A depth skid runs under each weeding rotor and hangs from the rotor's leg by two stems, one ahead and one behind. Please design the ear on the leg that a stem is bolted to.

Zero is the rotor's axis, in the leg's own directions. The leg's face, 2 mm stainless sheet, is 40 mm behind the axis and ends 40 mm below it. The M8 bolt runs crosswise, 71.2 mm behind and 26.6 mm below. The front ear's place is this one turned half round the axis. At work the leg leans by 20.5°, its foot to the rear, and the stems hang upright.

The stem is 6 mm thick and 32 mm wide, and lies flat against the ear. When the skid scrapes sideways, each stem brings 250 N, acting up to 95 mm below the bolt. Rotor halves turn on both sides, so stay within 12 mm of the leg's middle plane.

Wet grit wears everything here. 120 a year.

The sideways scrape twists the ear: 250 N × 95 mm = 24 N m. Thickness counts most against that, so this is a plain plate of 8 mm, which is well inside the room between the rotor halves. At the stem's edge the ear is about 38 mm high and sees a shear of 23,750 / (0.29 × 38 × 8²) = 34 MPa. The bending at the leg is worst on the front ear, whose stem leans away from the leg: 250 N × (31 + 33) mm adds 34 MPa. A 4 mm plate would come to about 240 MPa, above the yield of 304, about 210 MPa.

The ear is 44 mm high where it meets the leg, to spread the load over the thin sheet, and tapers towards the bolt. Its lower edge is level with the leg's end, so nothing hangs lower to catch weeds. The outer corners are rounded by 12 mm.

A plain 9 mm hole takes the M8 bolt. Stainless 304, laser cut, welds straight to the leg and needs no paint, which grit would soon remove. Turned half round, the same ear fits the front.

The model, in CadQuery:

```python
"""Skid arm. A short ear, on the leg's front and on its back.

The rear one is drawn, lying flat: from the rotor's axis x runs rearward and y up the leg. The leg's middle plane is at z = 4, half the thickness.
"""

import math
import cadquery as cq

MID = 30
MUD_Z = 50
LIFT_AT = (655, 700)
WORK_DEPTH = 45
HANGER_U = 40
TOOLBAR_U = HANGER_U + MID
ROTOR_AT = (TOOLBAR_U, -635)
LEG = (80, 46)
LEG_FOOT = -40
ROTOR_FLAT = 78
BLADE_T = 3
BLADE_REACH = 95
ROTOR_R = math.hypot(ROTOR_FLAT + BLADE_T, BLADE_REACH)
SKID_DROP = ROTOR_R - WORK_DEPTH
WORK_TILT = math.degrees(math.acos((LIFT_AT[1] - MUD_Z - SKID_DROP) / math.hypot(*ROTOR_AT)) - math.atan2(ROTOR_AT[0], -ROTOR_AT[1]))
SKID_ARM_T = 8
STEM_X = 76
CLEAR = {3: 3.4, 4: 4.5, 5: 5.5, 6: 6.6, 8: 9, 10: 11, 12: 13.5}


def sin(degrees):
    return math.sin(math.radians(degrees))


def cos(degrees):
    return math.cos(math.radians(degrees))


SKID_PIN = (STEM_X * cos(WORK_TILT), -STEM_X * sin(WORK_TILT))  # at work, both of a skid's bolts lie level with the rotor's axis

(x, z), root = SKID_PIN, LEG[0] / 2

result = (
    cq.Workplane("XY")
    .polyline([(root, LEG_FOOT), (x + 13, LEG_FOOT), (x + 13, z + 12), (root, 4)])
    .close()
    .extrude(SKID_ARM_T)
    .edges("|Z")
    .edges(">X")
    .fillet(12)
    .faces(">Z")
    .workplane(origin=(x, z, SKID_ARM_T))
    .hole(CLEAR[8])
)
```
